Six finger joints in a robot hand are each driven by a worm that must hold the finger when power fails. Measure along the worm's axis from the point under the wheel's centre: the motor's face is at −13 mm, its 3 mm shaft reaches +2 with a flat 1.2 mm from the centre, its screw heads stand up to −9.4, and a bronze bearing of 5.03 mm bore lies from +4.5 to +7, in a trough of 4.5 mm radius. The bronze wheel, 11 mm away, has 25 right-hand teeth of module 0.6 and a tip diameter of 16.2 mm. A knock on the finger puts 93 N along the worm, which the motor's thrust bearing takes; the motor gives 0.065 N m at 300 rpm, in grease, and 1,200 worms a year are needed.

With 11 mm between centres and a 15 mm wheel, the worm's pitch diameter is 7 mm. One start then gives a lead angle of atan(0.6 / 7) = 4.9°, which, with flanks at 20°, locks once friction exceeds about 0.086 × cos 20° = 0.08.

The worm rubs far more often than any one wheel tooth, so it must be the harder partner. I turn it from 420 stainless, harden it and let the bronze wheel bed in. The bore is 3.03 mm with a broached flat: the flat carries the torque, and a bond holds the worm along the shaft. Under the thread's root 1.2 mm of wall remains.

The thread is 8.5 mm long, about the length over which wheel and worm overlap. Its tip diameter of 8.2 mm clears the trough. A plain 5.3 mm collar runs back to −8, short of the screw heads, and a 5 mm journal runs in the bronze bearing, which stops the teeth from bending the motor's shaft away.

CAD program (build123d, mm):

```python
"""Worm. One right-hand start; the groove crosses +X at Z = 0."""

import math
from types import SimpleNamespace as Sizes
from build123d import *

FIT = 0.03
GEAR = Sizes(module=0.6, teeth=25, worm_d=7, width=4.2, backlash=0.03, thread=(-4.5, 4), collar=-8, journal=5, end=7)
GEAR.lead, GEAR.centres = math.pi * GEAR.module, (GEAR.module * GEAR.teeth + GEAR.worm_d) / 2
GEAR.helix = math.degrees(math.atan(GEAR.module / GEAR.worm_d))
GEARMOTOR = Sizes(d=12, length=28, face=-13, pilot=5, shaft=3, flat=1.2, shaft_length=15, screws=4.5)


def turned(profile, plane=Plane.XY, mode=Mode.ADD):
    """Revolves (r, z) points about the plane's normal."""
    section = Face(Wire.make_polygon([plane.from_local_coords((r, 0, z)) for r, z in profile]))
    revolve(section, Axis(plane.origin, plane.z_dir), mode=mode)


def outline(points, plane=Plane.XY):
    """A face through points (u, v) or (u, v, corner radius)."""
    face = Face(Wire.make_polygon([(u, v, 0) for u, v, *_ in points]))
    for u, v, *radius in points:
        if radius:
            face = face.fillet_2d(radius[0], [face.vertices().sort_by_distance((u, v, 0))[0]])
    return plane * face


def flatted_bore(d, flat, z, depth):
    section = Plane.XY.offset(z) * (Face(Wire.make_circle(d / 2)) - Pos(flat + 5, 0) * Face.make_rect(10, 20))
    extrude(section, amount=depth, dir=(0, 0, -1), mode=Mode.SUBTRACT)


FLANK = math.tan(math.radians(20))
WORM_TIP, WORM_ROOT = GEAR.worm_d / 2 + GEAR.module, GEAR.worm_d / 2 - 1.25 * GEAR.module
WORM_FLOOR = GEAR.lead / 2 - 2.5 * GEAR.module * FLANK
WORM_BORE, WORM_FLAT = GEARMOTOR.shaft + FIT, GEARMOTOR.flat + FIT / 2
WORM_PROFILE = [(0, GEAR.collar), (WORM_ROOT - 0.1, GEAR.collar), (WORM_ROOT - 0.1, GEAR.thread[0]), (WORM_TIP, GEAR.thread[0]),
                (WORM_TIP, GEAR.thread[1]), (GEAR.journal / 2, GEAR.thread[1]), (GEAR.journal / 2, GEAR.end), (0, GEAR.end)]

mouth = WORM_FLOOR / 2 + (WORM_TIP + 0.2 - WORM_ROOT) * FLANK
section = outline([(WORM_ROOT, -WORM_FLOOR / 2), (WORM_TIP + 0.2, -mouth), (WORM_TIP + 0.2, mouth), (WORM_ROOT, WORM_FLOOR / 2)], Plane.XZ)
groove = Solid.sweep(section, Edge.make_helix(GEAR.lead, GEAR.lead, WORM_ROOT), is_frenet=True)
with BuildPart() as part:
    turned(WORM_PROFILE, Plane.XY.rotated((0, 0, 100)))
    for turn in range(-3, 3):
        add(groove.moved(Pos(0, 0, turn * GEAR.lead)), mode=Mode.SUBTRACT)
    flatted_bore(WORM_BORE, WORM_FLAT, GEAR.end, GEAR.end - GEAR.collar)

result = part.part
```
